One washer is wanted for two places on a milling robot. In both, an M16 bolt in a shaft's end holds something on that shaft.

- Place one: a roller bearing, 50 bore, on a crank pin. Its inner ring is 63 across at the face, and the seal and outer ring beyond that must stay free. The pin ends 0.5 below the ring's face.
- Place two: a rail pinion, 40 bore with a 0.8 chamfer, 70 across at the tooth roots. The shaft ends 1 below its face. A fixed steel edge passes 36 from the axis.
- Thrust along either shaft: up to 1 kN.
- Bolt head: 24 across flats.
- Workshop air with foam dust.
- 100 a year, two to a robot.

The bearing sets the outside diameter. At 62 the washer covers the inner ring from 50 almost to its edge at 63, yet leaves the seal free. In the other place the same 62 bears on the pinion inside its tooth roots and passes the fixed edge by 5 mm, so one part serves both.

The bore is 17.5, for an M16 bolt. The washer is 6 thick. Under 1 kN, carried from the bolt head out to the ring, its section across the middle sees 500 N × 11 mm / 267 mm³, or about 21 MPa.

Both shafts end short of the face, so the washer always presses on the bearing or pinion first. A hard-tightened bolt can dish it until it touches the shaft's end. Mild steel S235 bears that without cracking, which is a reason not to harden it.

It is turned from bar, with a 1 mm chamfer on the outer edge, and zinc plated.

CAD program (build123d, mm):

```python
"""Pin washer."""

import math
from build123d import *

COARSE = {3: 0.5, 4: 0.7, 5: 0.8, 6: 1, 8: 1.25, 10: 1.5, 12: 1.75, 16: 2, 20: 2.5, 24: 3}
CORE = {3: 2.5, 4: 3.3, 5: 4.2, 6: 5, 8: 6.8, 10: 8.5, 12: 10.2, 16: 14, 20: 17.5, 24: 21}
DRILL_POINT, LEAD_IN = 118, 0.8


def corners(points):
    """An outline in which a point's third number is the chamfer at that corner."""
    out = []
    for before, point, after in zip([points[-1], *points[:-1]], points, [*points[1:], points[0]]):
        if len(point) == 2:
            out.append(point)
            continue
        for other in (before, after):
            share = point[2] / math.dist(point[:2], other[:2])
            out.append((point[0] + (other[0] - point[0]) * share, point[1] + (other[1] - point[1]) * share))
    return out


def outline(points, plane=Plane.XY):
    """A face in which a point's third number is the radius at that corner."""
    face = Face(Wire.make_polygon([p[:2] for p in points]))
    if face.normal_at().Z < 0:
        face = Face(Wire.make_polygon([p[:2] for p in points[::-1]]))
    for x, y, radius in (p for p in points if len(p) == 3):
        face = face.fillet_2d(radius, [face.vertices().sort_by_distance((x, y, 0))[0]])
    return plane * face


def turn(profile, place=Pos(), mode=Mode.ADD):
    """Revolves a half section of (radius, height) points about the place's axis."""
    revolve(place * outline(corners(profile), Plane.XZ), Axis.Z.located(place), mode=mode)


def pilot_hole(holes):
    """Diameter and full depth of the drill that goes before a tap or reamer."""
    if holes.kind == "tap":
        return holes.d - holes.pitch if holes.pitch else CORE[holes.d], holes.depth + 2 * COARSE[holes.d]
    return holes.d - (0.2 if holes.d < 13 else 0.25) * (holes.kind == "ream"), holes.depth


def hole_section(holes):
    r, depth = holes.d / 2, holes.depth
    if holes.kind == "sink":
        return [(0, 0), (r, 0), (r, -depth), (0, -depth)]
    if holes.kind == "bore":
        return [(0, 0), (r + LEAD_IN, 0), (r, -LEAD_IN), (r, -depth), (0, -depth)]
    core, end = pilot_hole(holes)
    step = [(core / 2, -depth), (core / 2, -end)] if end > depth else []
    return [(0, 1), (r, 1), (r, -depth), *step, (0, -end - core / 2 / math.tan(math.radians(DRILL_POINT / 2)))]


def cut(*patterns):
    for holes in patterns:
        tool = Solid.revolve(outline(hole_section(holes), Plane.XZ), 360, Axis.Z)
        add([spot * tool for spot in holes.spots], mode=Mode.SUBTRACT, clean=False)


def turned(profile, *holes):
    with BuildPart() as part:
        turn(profile)
        cut(*holes)
    return part.part


PIN_WASHER = [(8.75, 0), (31, 0), (31, 6, 1), (8.75, 6)]

result = turned(PIN_WASHER)
```
